An instrument platform stands above a satellite's end deck on six supports. This is one of the two slim ones under the platform's outer arm; two are needed each year.

The datum is the inner foot screw, at x = 0 on the deck's face.

- Deck: M4 threads at x = 0 and 12 mm, for cap screws put in from above.
- Platform: its underside is 77 mm above the deck. Countersunk M4 screws come down through it at x = −61 and −73 mm and need threads to hold in.
- Load at launch: 200 N up or down at the platform's screws. Four stouter supports take most of the sideways load.
- The platform keeps the upper end level.
- Vacuum, with no upkeep after launch.

Foot and head are offset by some 70 mm in both height and length, so I make a Z-shaped strut in one piece: a foot, a web rising at 70 degrees and a head. It is 7 mm thick throughout and 12 mm wide, enough to seat a 7 mm screw head.

The weakest section is the foot at its inner hole. If the strut were a free cantilever, 200 N would bend it with 200 × 67 / (7.5 × 7² / 6) = 219 MPa. 6061-T6 yields at about 276 MPa, and the platform, by keeping the head level, lowers the stress.

It is milled from plate lying on its side, so one pass cuts the whole profile and both seats come out parallel. The inner corners have a 5.5 mm radius. The lower one ends just short of the inner screw's head, so the head seats flat. Foot holes are 4.5 mm clear; head holes are tapped M4 through the full 7 mm.

CAD program (CadQuery, mm):

```python
"""Brace."""

from math import radians, tan
import cadquery as cq

CLEAR = {2.5: 2.9, 3: 3.4, 4: 4.5, 5: 5.5, 8: 9}
POCKET_R = 5.5
PLATFORM_Z = 77
STRUT_T, STRUT_END = 7, 6  # the thickness, and the length beyond the outer screws
BRACE_W, BRACE_SLOPE = 12, 70  # two narrow struts under the platform's top arm
BRACE_KNEE, BRACE_FOOT, BRACE_HEAD = -10, (0, 12), (-73, -61)


def strut(width, slope, knee, foot, head):
    """Its foot lies on the deck as far as the knee; from there it rises toward -x to its head, which is tapped and bears the platform."""
    toe, nose, rise = max(foot) + STRUT_END, min(head) - STRUT_END, PLATFORM_Z - STRUT_T
    shoulder, mitre = knee - rise / tan(radians(slope)), STRUT_T / 2 * tan(radians(slope / 2))
    hollows = (knee + mitre, STRUT_T), (shoulder - mitre, rise)
    lower, upper = [cq.selectors.NearestToPointSelector((x, 0, z)) for x, z in hollows]
    return (
        cq.Workplane("XZ")
        .polyline([
            (toe, 0), (toe, STRUT_T), hollows[0], (shoulder + mitre, PLATFORM_Z),
            (nose, PLATFORM_Z), (nose, rise), hollows[1], (knee - mitre, 0),
        ])
        .close()
        .extrude(width / 2, both=True)
        .edges(lower + upper)
        .fillet(POCKET_R)
        .copyWorkplane(cq.Workplane("XY", origin=(0, 0, STRUT_T)))
        .pushPoints([(x, 0) for x in foot])
        .hole(CLEAR[4], STRUT_T)
        .copyWorkplane(cq.Workplane("XY", origin=(0, 0, PLATFORM_Z)))
        .pushPoints([(x, 0) for x in head])
        .hole(4, STRUT_T)
    )


def make_brace():
    return strut(BRACE_W, BRACE_SLOPE, BRACE_KNEE, BRACE_FOOT, BRACE_HEAD)


result = make_brace()
```
